A 12.7 mm round punch cuts holes in 1.5 mm sheet, mostly aluminium and sometimes mild steel, and this die is its lower half. It drops into a 25.4 mm bore and stands on a flat seat round a 16 mm slug hole. Its top must lie 30.2 mm above that seat, level with all the other dies. An M8 set screw presses on its side 8.2 mm above the seat. The punch stops 3 mm below the die's top, and every slug has to fall free. In mild steel a hit reaches about 21 kN. Users take the die out for sharpening, and make up what they grind off with shims under it, to 1.5 mm in all. Yearly need: 120.

The cutting edge has to stay sharp and be reground many times, so I take D2, turned, hardened and then ground on rim, land and both faces.

The opening is 13.0 mm: 0.3 over the punch, a fifth of the sheet's thickness. It stays parallel for only 3 mm. The punch goes exactly that deep and pushes each slug out of the land; below it the bore widens to 14.7, so slugs fall through and can't stack up.

The rim is 25.38, which slides into its seat by hand, and 1 mm chamfers at both ends help it in. The wall beside the relief is still 5.3 mm thick. On the seat, the ring between the chamfer and the slug hole has 228 mm², so 21 kN gives 92 N/mm², which is low for this steel. The set screw bears on the plain rim, since a round hole needs no keying.

The model, in OpenSCAD:

```openscad
// Die A.

$fn = 96;

TIGHT = 0.02;
DIE_H = 30.2;
die = 25.4;
point = 12.7;
DIE_CLEARANCE = 0.3;
DIE_ENTRY = 3;
DIE_LAND = DIE_ENTRY;
relief = 2;
lead = 1;
eps = 0.01;

// A shaft along z from 0, with a lead-in at each end.
module shaft(d, h, lead) {
    r = d / 2;
    rotate_extrude()
        polygon([
            [0, 0], [r - lead, 0], [r, lead],
            [r, h - lead], [r - lead, h], [0, h]
        ]);
}

difference() {
    shaft(die - TIGHT, DIE_H, lead);  // slides into the 25.4 bore
    translate([0, 0, -eps])
        cylinder(d = point + DIE_CLEARANCE, h = DIE_H + 2 * eps);
    translate([0, 0, -eps])
        cylinder(d = point + relief, h = DIE_H - DIE_LAND + eps);  // relief
}
```
